A robot vacuum's bumper has a window at the nose, through which infrared receivers look for the charging dock. This part closes it from inside. Sizes are from the robot's vertical axis and the floor.

- Window: 43 mm wide, from 34 to 62 mm high.
- The bumper's inner face is an arc of radius 155.3 mm at 31.5 mm height and 154.1 mm at 64.5 mm.
- Ribs on that face begin 24.2 mm to each side of the middle.
- A fixed light baffle behind reaches 149 mm forward, up to 52 mm high. The bumper moves back 4 mm toward it.
- It passes infrared, hides the electronics and bears knocks against furniture.
- 100,000 a year.

The pane must pass infrared and take knocks, so it is moulded in dark, infrared-clear polycarbonate. It follows the bumper's curve and lean, and lies flat against the inner face all round.

It runs from 31.5 to 64.5 mm high, which gives 2.5 mm of overlap above and below the window for a weld. At the sides the overlap is 1.7 to 2.0 mm, because the ribs stand close by; about 1 mm stays free.

The baffle settles the thickness. At 52 mm height the bumper's inner face is at 154.56 mm. Less 1.4 mm of pane and 4 mm of travel, 149.16 mm remains, just clear of the baffle's 149 mm. The ends are cut by nearly parallel planes, with draft upward.

CAD program (build123d, mm):

```python
"""Short pane."""

import math
from build123d import *

DRAFT = 0.6
BODY_R, SHOULDER_R, SKIN = 158.0, 156.2, 2.2
SHELL_FOOT = 17.0
SHOULDER_Z = 68.0
WINDOW_Z = (34.0, 62.0)
SHORT_PANE = 17.6


def polar(r, angle):
    return r * math.cos(math.radians(angle)), r * math.sin(math.radians(angle))


def skin_r(z):
    """Outer radius of the side wall at this height."""
    return BODY_R - (BODY_R - SHOULDER_R) * (z - SHELL_FOOT) / (SHOULDER_Z - SHELL_FOOT)


def boxes(*spans, r=0):
    """A sketch of rectangles, each given as x0, x1, y0, y1."""
    with BuildSketch(mode=Mode.PRIVATE) as sketch:
        for x0, x1, y0, y1 in spans:
            with Locations(((x0 + x1) / 2, (y0 + y1) / 2)):
                RectangleRounded(abs(x1 - x0), abs(y1 - y0), r) if r else Rectangle(abs(x1 - x0), abs(y1 - y0))
    return sketch.sketch


def outline(points, inset=0, r=0):
    """A closed polygon, set in by inset, with corners rounded to r."""
    turn = sum(a[0] * b[1] - a[1] * b[0] for a, b in zip(points, [*points[1:], points[0]]))
    with BuildSketch(mode=Mode.PRIVATE) as sketch:
        Polygon(*(points if turn > 0 else points[::-1]), align=None)
        if inset:
            offset(amount=-inset, kind=Kind.INTERSECTION)
        if r:
            fillet(sketch.vertices(), r)
    return sketch.sketch


def drafted(sketch, z0, z1, angle=DRAFT, on=Plane.XY):
    """Solids that have the sketch's outline at z0 and narrow by the draft angle toward z1."""
    solids = []
    for face in sketch.faces():
        solid = Solid.extrude(Pos(0, 0, z0) * face, (0, 0, z1 - z0))
        if angle:
            sides = [side for side in solid.faces() if abs(side.normal_at().Z) < 0.5]
            solid = solid.draft(sides, Plane((0, 0, z0), z_dir=(0, 0, z1 - z0)), angle)
        solids.append(on.location * solid)
    return solids


def turned(points, span=360):
    """A section (radius, z) turned about z, evenly to both sides of +x."""
    section = Plane.XZ.rotated((0, 0, -span / 2 if span < 360 else 180)) * outline(points).face()
    return Solid.revolve(section, span, Axis.Z)


def pane_extent(span):
    half = polar(153.8, span / 2)[1]
    return drafted(boxes((100, 170, -half, half)), WINDOW_Z[0] - 2.5, WINDOW_Z[1] + 2.5)


span = SHORT_PANE

low, high = WINDOW_Z[0] - 2.5, WINDOW_Z[1] + 2.5
with BuildPart() as sheet:
    add(turned([(skin_r(z) - SKIN - depth, z) for z, depth in ((low, 0), (high, 0), (high, 1.4), (low, 1.4))], span))
    add(pane_extent(span), mode=Mode.INTERSECT)

result = sheet.part
```
